- Body of a six-wheel teaching rover; it carries the electronics and hangs between two swinging arms. 100 a year.
- Datum: arm pivot axis on the centreline, x to the tail, z up.
- Arms: faces at y = ±86, each with a 1 mm shim. Their 6 mm shoulder screws reach in to y = ±77.4, then M5 thread to ±67.9; lock nuts 8 across flats.
- Below, seated at z = -25: a yoke with M4 screws at x = 24, 42 and 60 and 3 mm pegs, 2 high, at 17.5 and 66.5. A balance bar turns about x = 42. Its 8 mm square lugs, 55 to each side, rise 2.2 above the seat and must stop at 5.1 degrees each way. A ball link joins each arm to the bar's end; its 9.6 mm eye, at y = ±80 to ±83, swings up to z = -18.4.
- Inside: Arduino Uno (USB to the tail), driver board 84 x 35, battery 70 x 40 x 8 lifted out by hand, switch for a 19.4 x 13 cut-out.
- Leads: five from each side's motors and servos, in a 6 mm bundle, come up through the floor with their plugs, up to 7.9 x 2.6 and 5.8 x 4.5.
- Load: a hand that leans on the nose with 100 N, at x = -91.
- Dry rooms; stored at up to 50 °C.

At 100 a year a mould doesn't pay, so the tub is printed in PETG, which stands 50 °C. It prints floor down, and its outer bottom edges are chamfered at 45 degrees, so they need no support.

Walls and floor are 5 mm, but just behind the pivots a deeper chamfer clears the links and thins the bottom corners to 1.8 mm. With 40 mm high sides, the hand on the nose gives 100 x 91 / 2667 = 3.4 MPa, counting the two side walls alone. Over the links only 27.5 mm of their height is full wall, which gives at most 9100 / 1260 = 7.2 MPa; PETG bears about 45. The pivots need more depth, so pads thicken the wall to 12 mm there. Each has a 2 mm deep hexagon that traps the lock nut. Both bores are reamed in one jig to lie in line.

The tail is open for the USB plug. The battery has its own compartment with a rear sill only 8 mm high and a finger well under the pack's front edge. The switch faces up on a pedestal.

Slots 3 mm deep in the underside take the bar's lugs, and their slanted ends stop the swing. One yoke peg gets a round hole and the other a slot, so print scatter can't jam them.

The model, in build123d:

```python
"""Tub."""

import math
from build123d import *

SIDES = LEFT, RIGHT = -1, 1
DIFF_SWING = 5.1  # degrees each way
M4_INSERT = 5.6
M5_NUT_AF = 8
TAPPING_PILOT = 2.3
PUSH_PLAY = 0.2
LEAD_IN, MOUTH = 0.4, 0.6  # chamfers on bores and peg seats, and on the leads' slots
TUB_TOP, TUB_BOTTOM, TUB_WALL = 15, -25, 5
FLOOR_Z = TUB_BOTTOM + TUB_WALL
TUB_Y, FIN_Y = 85, 63.5
NOSE_X, CHEEK_X, HIP_X, WAIST_X, TAIL_X = -104, -44, 43, 59, 91
TUB_CORNER_R, TUB_CHAMFER, TUB_COVE = 5, 8, 5
PAD_Y = 73  # inner face of the pivot pads and corner posts
PAD_X = (8.5, 13)  # half length at its face and at the wall
POST_X = (32, 37.5)  # where a corner post leaves the wall and reaches its face
NOSE_POST_X, NOSE_POST_Y = -88, (3, 8.5)
BLEND_R = 3
RIM_HOLES = [(-91, 0), *[(x, y) for x in (-39.5, 39.5) for y in (-76.5, 76.5)]]
RIM_HOLE_D, RIM_HOLE_DEPTH = 3, 12
BAY_X, BAY_Y, BAY_L, BAY_W = 36.5, -31, 89, 42  # battery compartment, inside
BAY_WALL, BAY_H, BAY_SILL = 2.5, 25, 8
BAY_WINDOW = (0, 14, 10)  # passes an XT30 plug: x, length, height
FINGER_WELL = (10, 18, 3)  # under the pack's front edge: x, diameter, depth
BOSS_H = 5.5
SPARE_BOSSES = [(-22.5, 3.5), (-22.5, -33)]
SPARE_BOSS, UNO_BOSS = [(7.2, 0), (5.4, 1.8), (4.4, 1.8), (2.6, 3.6)], [(5.4, 0), (3, 2.4)]  # radius and height of each step
UNO_PEG_D, DRIVER_BOSS_D, DRIVER_POST_D = 2.8, 7, 4
LINK_RELIEF = (-8, 38, 12.5)  # deeper chamfer over each link's eye: from x, to x, size
LEFT_ENTRY, RIGHT_ENTRY = (100.5, 23.5), (43, 10.5)  # along and in from each nose wall
ENTRY_L, ENTRY_W, BUNDLE_D = 14, 8, 6
TIE_POST_X = 10.3
TIE_POST_H = 5.5
TIE_POST_LIP = 1
BEARING_BORE = 6
AXLE_NUT_SEAT = 2
CORNER_R = 0.8
DIFF_X = 42
STOP_Y = 55
STOP_LUG = 8
STOP_SLOT_W = 11
STOP_SLOT_DEPTH = 3
YOKE_SCREW_X = 18
YOKE_PEG_X, YOKE_PEG_D, YOKE_PEG_H = 24.5, 3, 2
YOKE_SLOT_L = 3.8  # the front peg locates the yoke, and the rear one only clocks it in this slot
UNO_AT = (63.7, 49.8)
BOARD_T = 1.6
UNO_SCREWS, UNO_PEG = [(14, 2.5), (66, 7.6), (66, 35.6)], (15.2, 50.8)
DRIVER_L = 84
DRIVER_W = 35
DRIVER_AT, DRIVER_LIFT = (8.5, 4), 4
DRIVER_HOLES = [(x, y) for x in (4, DRIVER_L - 4) for y in (4, DRIVER_W - 4)]
DRIVER_POST = (30, 16)
SWITCH_AT, SWITCH_TOP, SWITCH_CUT, SWITCH_PANEL = (22.5, -68.5), 3, (19.4, 13), 2  # it faces upward on a pedestal at the left wall
PEDESTAL_WALL, PEDESTAL_RELIEF, PEDESTAL_WINDOW = 2.5, 1, (11, 10)
UP = (Align.CENTER, Align.CENTER, Align.MIN)
DOWN = (Align.CENTER, Align.CENTER, Align.MAX)
FLIP = Rot(180, 0, 0)


def polar(radius, degrees):
    return radius * math.cos(math.radians(degrees)), radius * math.sin(math.radians(degrees))


def turned(x, y, degrees):
    """The point x, y of a frame that is turned by degrees."""
    c, s = polar(1, degrees)
    return x * c - y * s, x * s + y * c


def both_sides(half):
    """A closed outline from its +y half."""
    return [*[(x, -y) for x, y in half], *[(x, y) for x, y in reversed(half) if y]]


def upright(y):
    """A sketch plane with x and z, that extrudes toward -y."""
    return Plane.XZ.offset(-y)


def facing(origin, z, x=None):
    return Plane(origin, x_dir=x, z_dir=z).location


NOSE_ANGLE = math.degrees(math.atan2(TUB_Y, CHEEK_X - NOSE_X))
NOSE_INSIDE = NOSE_X + TUB_WALL / math.sin(math.radians(NOSE_ANGLE))
LEFT_WALL = Pos(NOSE_INSIDE, 0, FLOOR_Z) * Rot(0, 0, -NOSE_ANGLE)  # x along a nose wall's inner face
RIGHT_WALL = Pos(NOSE_INSIDE, 0, FLOOR_Z) * Rot(0, 0, NOSE_ANGLE)
DRIVER_FOOT = LEFT_WALL * Pos(*DRIVER_AT)
UNO_FOOT = Pos(*UNO_AT, FLOOR_Z) * Rot(0, 0, 180)
ENTRIES = {LEFT: LEFT_WALL * Pos(*LEFT_ENTRY) * Rot(0, 0, 90), RIGHT: RIGHT_WALL * Pos(RIGHT_ENTRY[0], -RIGHT_ENTRY[1]) * Rot(0, 0, 180)}
DIFF_SCREWS = [DIFF_X + x for x in (0, -YOKE_SCREW_X, YOKE_SCREW_X)]


def floor_boss(steps):
    """A boss that rises from the floor through steps of radius and height."""
    with BuildPart() as boss:
        with BuildSketch(Plane.XZ):
            Polygon((0, 0), *steps, (steps[-1][0], BOSS_H), (0, BOSS_H), align=None)
        revolve(axis=Axis.Z)
    return boss.part


height, wall_y, fin_in = TUB_TOP - TUB_BOTTOM, TUB_Y - TUB_WALL, FIN_Y - TUB_WALL
hip_angle = math.atan2(TUB_Y - FIN_Y, WAIST_X - HIP_X)
corners = [(NOSE_X, 0), (CHEEK_X, TUB_Y), (HIP_X, TUB_Y), (WAIST_X, FIN_Y)]
beyond = TAIL_X + 2 * TUB_CHAMFER

def nose(y):
    return NOSE_INSIDE + y / math.tan(math.radians(NOSE_ANGLE)), y

def hip(y):
    return HIP_X - TUB_WALL / math.sin(hip_angle) + (TUB_Y - y) / math.tan(hip_angle), y

with BuildPart() as room:
    with BuildSketch(Plane.XY.offset(FLOOR_Z)) as plan:
        Polygon(*both_sides([nose(0), nose(wall_y), hip(wall_y), hip(fin_in), (beyond, fin_in)]), align=None)
        fillet(plan.vertices().group_by(Axis.X)[-2], TUB_CORNER_R)
    extrude(amount=height)
    chamfer(room.faces().sort_by(Axis.Z)[0].edges(), TUB_COVE)
    with BuildSketch(Plane.XY.offset(FLOOR_Z)) as posts:  # pivot pads and corner posts stand down to the floor
        side = [(-POST_X[1], PAD_Y), (-POST_X[0], wall_y), (-PAD_X[1], wall_y), (-PAD_X[0], PAD_Y)]
        Polygon(*both_sides([(NOSE_POST_X, NOSE_POST_Y[0]), nose(NOSE_POST_Y[1]), nose(PAD_Y), *side, *[(-x, y) for x, y in reversed(side)], hip(PAD_Y), hip(fin_in), (beyond, fin_in)]), align=None)
        fillet(posts.vertices().group_by(Axis.X)[-2], TUB_CORNER_R)
        fillet(posts.vertices().filter_by_position(Axis.X, NOSE_X, HIP_X + TUB_WALL), BLEND_R)
    extrude(amount=height, mode=Mode.INTERSECT)

with BuildPart() as bay:
    with BuildSketch(Plane.XY.offset(FLOOR_Z)) as plan:
        with Locations((BAY_X, BAY_Y)):
            Rectangle(BAY_L + 2 * BAY_WALL, BAY_W + 2 * BAY_WALL)
            fillet(plan.vertices().group_by(Axis.X)[0], BLEND_R)
            Rectangle(BAY_L, BAY_W, mode=Mode.SUBTRACT)
        fillet(plan.faces()[0].inner_wires()[0].vertices().group_by(Axis.X)[0], CORNER_R)
    extrude(amount=BAY_H)
    with Locations((BAY_X + BAY_L / 2 + BAY_WALL, BAY_Y - BAY_W / 2, FLOOR_Z)):  # fills the narrow valley beside the fin
        Box(BAY_X + BAY_L / 2 - HIP_X, fin_in + BAY_Y - BAY_W / 2 + 1, TUB_COVE + 1, align=(Align.MAX, Align.MAX, Align.MIN))
    with Locations((BAY_X + BAY_L / 2, BAY_Y, FLOOR_Z + BAY_SILL)):
        Box(4 * BAY_WALL, BAY_W, BAY_H, align=UP, mode=Mode.SUBTRACT)
    with BuildSketch(upright(BAY_Y - BAY_W / 2)) as window:
        with Locations((BAY_WINDOW[0], FLOOR_Z)):
            Rectangle(*BAY_WINDOW[1:], align=(Align.CENTER, Align.MIN))
        chamfer(window.vertices().group_by(Axis.Y)[-1], BLEND_R)
    extrude(amount=BAY_WALL, mode=Mode.SUBTRACT)

with BuildPart() as pedestal:  # for a 21 x 15 rocker switch, with room for its snap wedges and a gabled window for its leads and their plug
    reach, under, tall = SWITCH_CUT[0] / 2 + PEDESTAL_RELIEF, SWITCH_TOP - SWITCH_PANEL, SWITCH_TOP - FLOOR_Z
    with Locations((SWITCH_AT[0], -wall_y, FLOOR_Z)):
        Box(2 * (reach + PEDESTAL_WALL), wall_y + SWITCH_AT[1] + SWITCH_CUT[1] / 2 + PEDESTAL_WALL, tall, align=(Align.CENTER, Align.MIN, Align.MIN))
    fillet(pedestal.edges().filter_by(Axis.Z).group_by(Axis.Y)[-1], PEDESTAL_WALL)
    with BuildSketch(Plane((*SWITCH_AT, 0), x_dir=(0, 0, 1), z_dir=(0, 1, 0))):
        Polygon(*both_sides([(FLOOR_Z, reach), (under - PEDESTAL_RELIEF, reach), (under, SWITCH_CUT[0] / 2), (SWITCH_TOP, SWITCH_CUT[0] / 2)]), align=None)
    extrude(amount=SWITCH_CUT[1] / 2, both=True, mode=Mode.SUBTRACT)
    with BuildSketch(Plane((*SWITCH_AT, FLOOR_Z), x_dir=(0, 0, 1), z_dir=(-1, 0, 0))):
        half, eaves = PEDESTAL_WINDOW[0] / 2, PEDESTAL_WINDOW[1]
        Polygon(*both_sides([(0, half), (eaves, half), (eaves + half, 0)]), align=None)
    extrude(amount=SWITCH_CUT[0], mode=Mode.SUBTRACT)

with BuildPart() as tub:
    with BuildSketch(Plane.XY.offset(TUB_BOTTOM)):
        Polygon(*both_sides([*corners, (beyond, FIN_Y)]), align=None)
    extrude(amount=height)
    chamfer(tub.faces().sort_by(Axis.Z)[0].edges(), TUB_CHAMFER)
    with BuildSketch(Plane.XY.offset(TUB_BOTTOM)) as plan:
        Polygon(*both_sides([*corners, (TAIL_X, FIN_Y)]), align=None)
        fillet(plan.vertices().filter_by_position(Axis.X, NOSE_X, WAIST_X), TUB_CORNER_R)
    extrude(amount=height, mode=Mode.INTERSECT)
    add(room.part, mode=Mode.SUBTRACT)
    fillet(tub.edges().filter_by(Axis.Z).group_by(Axis.X)[-1].group_by(Axis.Z)[-1], CORNER_R)
    add(bay.part)
    add(pedestal.part)
    with Locations((FINGER_WELL[0], BAY_Y, FLOOR_Z)):
        Cone(FINGER_WELL[1] / 2 - FINGER_WELL[2], FINGER_WELL[1] / 2, FINGER_WELL[2], align=DOWN, mode=Mode.SUBTRACT)
    with Locations(*[(x, y, TUB_TOP) for x, y in RIM_HOLES]):
        Hole(RIM_HOLE_D / 2, RIM_HOLE_DEPTH)

    # Rocker pivots: a bore for the axle's shoulder, and a trap for its nut
    with Locations(*[facing((0, s * TUB_Y, 0), (0, s, 0)) for s in SIDES]):
        CounterSinkHole(BEARING_BORE / 2, BEARING_BORE / 2 + LEAD_IN, TUB_Y - PAD_Y, 90)
    with BuildSketch(upright(-PAD_Y), upright(PAD_Y + AXLE_NUT_SEAT)):
        RegularPolygon((M5_NUT_AF + PUSH_PLAY) / 2, 6, major_radius=False)
    extrude(amount=AXLE_NUT_SEAT, mode=Mode.SUBTRACT)

    # Bosses for the boards
    with Locations(*[(x, y, FLOOR_Z) for x, y in SPARE_BOSSES]):
        add(floor_boss(SPARE_BOSS))
    with Locations(*[(x, y, FLOOR_Z + BOSS_H) for x, y in SPARE_BOSSES]):
        Hole(RIM_HOLE_D / 2, BOSS_H)
    with Locations(*[UNO_FOOT * Pos(*at) for at in (*UNO_SCREWS, UNO_PEG)]):
        add(floor_boss(UNO_BOSS))
    with Locations(UNO_FOOT * Pos(*UNO_PEG, BOSS_H)):
        Cylinder(UNO_PEG_D / 2, BOARD_T, align=UP)  # a peg where no screw head has room
    with Locations(*[DRIVER_FOOT * Pos(*at) for at in DRIVER_HOLES]):
        Cylinder(DRIVER_BOSS_D / 2, DRIVER_LIFT, align=UP)
    with Locations(DRIVER_FOOT * Pos(*DRIVER_POST)):
        Cylinder(DRIVER_POST_D / 2, DRIVER_LIFT, align=UP)
    with Locations(*[UNO_FOOT * Pos(*at, BOSS_H) for at in UNO_SCREWS], *[DRIVER_FOOT * Pos(*at, DRIVER_LIFT) for at in DRIVER_HOLES]):
        Hole(TAPPING_PILOT / 2, BOSS_H + TUB_WALL)

    # Underside: inserts for the differential's pivot and yoke, a hole and a slot for the yoke's pegs, slots whose ends stop the lugs, and room for the links
    with Locations(*[(x, 0, FLOOR_Z + BOSS_H) for x in DIFF_SCREWS]):
        Hole(M4_INSERT / 2, BOSS_H + TUB_WALL)
    peg_seat, peg_depth, flare = YOKE_PEG_D + PUSH_PLAY, YOKE_PEG_H + 0.5, LEAD_IN - PUSH_PLAY / 2
    front_peg, rear_peg = (Pos(DIFF_X + s * YOKE_PEG_X, 0, TUB_BOTTOM) for s in SIDES)
    with Locations(front_peg * FLIP):
        CounterSinkHole(peg_seat / 2, peg_seat / 2 + flare, peg_depth, 90)
    with BuildSketch(Plane(rear_peg)):
        SlotOverall(YOKE_SLOT_L, peg_seat)
    extrude(amount=peg_depth, mode=Mode.SUBTRACT)
    with BuildSketch(Plane(rear_peg)):
        SlotOverall(YOKE_SLOT_L + 2 * flare, peg_seat + 2 * flare)
    extrude(amount=flare, taper=45, mode=Mode.SUBTRACT)
    with BuildSketch(Plane.XY.offset(TUB_BOTTOM)):
        near, far = (turned(STOP_LUG / 2, STOP_Y + s * STOP_SLOT_W / 2, -DIFF_SWING) for s in SIDES)
        with Locations((DIFF_X, 0)):
            Polygon(near, far, (-far[0], far[1]), (-near[0], near[1]), align=None)
        mirror(about=Plane.XZ)
    extrude(amount=STOP_SLOT_DEPTH, mode=Mode.SUBTRACT)
    with BuildSketch(Plane.YZ.offset(LINK_RELIEF[0])):
        Polygon((TUB_Y - LINK_RELIEF[2], TUB_BOTTOM), (TUB_Y, TUB_BOTTOM), (TUB_Y, TUB_BOTTOM + LINK_RELIEF[2]), align=None)
        mirror(about=Plane.YZ)
    extrude(amount=LINK_RELIEF[1] - LINK_RELIEF[0], mode=Mode.SUBTRACT)

    # The leads' slots, flared below, and the posts for their ties
    with BuildSketch(*[Plane(entry) for entry in ENTRIES.values()]):
        SlotOverall(ENTRY_L, ENTRY_W)
    extrude(amount=-TUB_WALL, mode=Mode.SUBTRACT)
    with BuildSketch(*[Plane(entry).offset(-TUB_WALL) for entry in ENTRIES.values()]):
        SlotOverall(ENTRY_L + 2 * MOUTH, ENTRY_W + 2 * MOUTH)
    extrude(amount=MOUTH, taper=45, mode=Mode.SUBTRACT)
    with Locations(*[entry * Pos(TIE_POST_X, 0, 0) for entry in ENTRIES.values()]):
        Cylinder(BUNDLE_D / 2, TIE_POST_H, align=UP)
        with Locations((0, 0, TIE_POST_H)):
            Cone(BUNDLE_D / 2, BUNDLE_D / 2 + TIE_POST_LIP, TIE_POST_LIP, align=UP)
        with Locations((0, 0, TIE_POST_H + TIE_POST_LIP)):
            Cylinder(BUNDLE_D / 2 + TIE_POST_LIP, TIE_POST_LIP, align=UP)

result = tub.part
```
